Inside the electrics box of a mower, one piece carries the electronics and also forms the rear wall for two batteries. 400 a year.

Datum: the box's floor and its centre line; positions are (across, up) in mm.

- Controller (-155, 92): M4 at ±62, ±40
- Main board (0, 92): standoffs at ±60, ±43
- Contactor (125, 120): M4 at ±36 across
- Fuse block (204, 105): M4 at ±42 up and down, 60 mm wide
- Receiver (125, 48): M4 at ±32 across

They face rearward and weigh 1.7 kg. The batteries, 12 kg together, lean on the front face through pads centred 84 mm up. Allow for a 3 g jolt. The floor is thin sheet; M6 bolts can come up through it wherever you want, but nobody can reach a loose nut inside. Behind the wall, 30 mm of floor is free.

This is a shelf bracket under a sideways load, so I fold it as an L from 1.9 mm DC01 sheet. The wall is 470 mm wide and 162 mm high, just enough for the controller's ears and the fuse block. The foot points rearward, away from the batteries.

In a jolt the batteries push with 353 N at 84 mm. With the units and the plate itself, the bend takes about 37 N m. If its whole width shares that, the stress is 130 MPa, against roughly 180 for this steel. That margin is thin, so the foot has six M6 bolts at 80 mm pitch, only 13 mm behind the wall, to spread the load along the bend.

All fixings are pressed into the sheet: M6 clinch nuts in the foot, ten M4 clinch nuts and four standoffs in the wall. No screw then needs a loose nut. The holes are laser-cut and masked for coating.

The model, in OpenSCAD:

```openscad
// Electronics plate. X runs rearward, Y across from the box's centre line and Z up, all as in the mower: the box's floor lies at Z = 319.9 (BOX_FLOOR), not at 0.

$fn = 96;
eps = 0.01;

SIDES = [-1, 1];
GA14 = 1.9;
BEND_R = 2;
CLINCH_4 = 5.4;
CLINCH_6 = 8.7;
BOX_X0 = 388;
BOX_Z0 = 318;
BOX_FLOOR = BOX_Z0 + GA14;
BATTERY = [77, 181, 167];
PAD_ROOM = 7.5;
BATTERY_X = BOX_X0 + GA14 + PAD_ROOM + BATTERY[0] / 2;
PLATE_X = BATTERY_X + BATTERY[0] / 2 + PAD_ROOM + GA14;

// the batteries lean on the plate, so its foot is bolted all along the bend
PLATE_HALF = 235;
PLATE_TOP = 482;
PLATE_BOLT_X = 497;
PLATE_BOLT_STEP = 80;
PLATE_BOLT_COUNT = 6;
PLATE_BOLTS = [for (k = [0 : PLATE_BOLT_COUNT - 1])
    [PLATE_BOLT_X, (k - (PLATE_BOLT_COUNT - 1) / 2) * PLATE_BOLT_STEP]];

// [y, z] of each unit's centre
CONTROLLER_AT = [-155, 412];
BOARD_AT = [0, 412];
CONTACTOR_AT = [125, 440];
FUSE_AT = [204, 425];
RECEIVER_AT = [125, 368];
UNIT_SCREWS = concat(
    [for (i = SIDES, j = SIDES) CONTROLLER_AT + [i * 62, j * 40]],
    [for (i = SIDES) CONTACTOR_AT + [i * 36, 0]],
    [for (i = SIDES) FUSE_AT + [0, i * 42]],
    [for (i = SIDES) RECEIVER_AT + [i * 32, 0]]
);
BOARD_W = 130;
BOARD_H = 96;
BOARD_HOLES = [for (i = SIDES, j = SIDES) [i * (BOARD_W / 2 - 5), j * (BOARD_H / 2 - 5)]];

// Points of a quarter turn about c, from angle a, counterclockwise for dir = 1
function quarter(c, r, a, dir) =
    let (n = $fn / 4)
    [for (k = [0 : n]) c + r * [cos(a + dir * 90 * k / n), sin(a + dir * 90 * k / n)]];

// The section of the bent sheet, in X and Z
module folded() {
    bend = [PLATE_X + BEND_R, BOX_FLOOR + GA14 + BEND_R];
    polygon(concat(
        [[PLATE_X - GA14, PLATE_TOP]],
        quarter(bend, BEND_R + GA14, 180, 1),
        [[PLATE_X + 30, BOX_FLOOR], [PLATE_X + 30, BOX_FLOOR + GA14]],
        quarter(bend, BEND_R, 270, -1),
        [[PLATE_X, PLATE_TOP]]
    ));
}

// A hole through the upright sheet at p = [y, z]
module wall_hole(p, d) {
    translate([PLATE_X - GA14 - eps, p[0], p[1]])
        rotate([0, 90, 0])
            cylinder(h = GA14 + 2 * eps, d = d);
}

module plate() {
    difference() {
        rotate([90, 0, 0])
            linear_extrude(height = 2 * PLATE_HALF, center = true)
                folded();

        for (p = UNIT_SCREWS)
            wall_hole(p, CLINCH_4);
        for (p = BOARD_HOLES)
            wall_hole(BOARD_AT + p, 4.2);
        for (p = PLATE_BOLTS)
            translate([p[0], p[1], BOX_FLOOR])
                cylinder(h = 10, d = CLINCH_6, center = true);
    }
}

plate();
```
